- Spreads a bolt's 20 kN from its head to a bearing's inner ring, through a dished sheet-steel shield.
- Datum: the inside floor of the dish, heights outward.
- Dish: floor flat to about 25 mm diameter, then sloping gently up to about 36 mm diameter at height 2.7, and from there steeply to about 38 mm diameter at height 6.
- The ring under the floor reaches from 17 to 24.4 mm diameter. A 17 mm post comes through and ends at height 1; it must not take the clamp.
- Bolt: M10, head 22 mm across and 3.5 mm high, with a conical neck under it, 13 mm narrowing to 10 mm over 2.6 mm.
- A flat bracket lies at height 13.5, and the head must clear it.
- Spray and stones; 30,000 a year.

The bolt's head alone would land on the post, which ends 1 mm above the floor, so the washer bridges it as a thick plug, 8 mm high. That puts the head's top at 11.5 mm, 2 mm clear of the bracket.

Its foot is 24.6 mm across, in line with the bearing's ring. Above it the back opens as a cone to 35.6 mm at half height and follows the dish's wall without touching it, so all the clamp goes to the floor.

A recess of 17.2 mm, 1.6 mm deep, fits over the post and centres the washer, with 0.6 mm left above the post's end. The 10.5 mm bore is coned at the top for the bolt's neck.

The shape has no undercuts, so it is cold-headed from C10C steel, pierced and zinc-plated.

CAD program (CadQuery, mm):

```python
"""Clamp washer."""

import cadquery as cq

BORE = 10.5
BEARING_BORE = 17
DISH, DISH_FLAT_R, SHIELD_HOLE = 6, 12.9, BEARING_BORE + 0.2
WASHER_D, WASHER_H = 35.6, DISH + 2
NECK_D = 13
NECK = 2.6


def section(*corners):
    """Half a section to revolve about z, from corners (r, z)."""
    return cq.Workplane("XZ").polyline(corners).close()


def washer_corners():
    """From the recess for the post's end, round the outside, to the seat of the bolt's neck."""
    r, recess = WASHER_D / 2, SHIELD_HOLE / 2
    return [(BORE / 2, 1.6), (recess, 1.6), (recess, 0), (DISH_FLAT_R - 0.6, 0), (r, WASHER_H / 2), (r, WASHER_H - 0.3), (r - 0.3, WASHER_H),
            (NECK_D / 2 + 0.3, WASHER_H), (BORE / 2, WASHER_H - NECK)]


washer = section(*washer_corners()).revolve(360, (0, 0, 0), (0, 1, 0))

result = washer
```
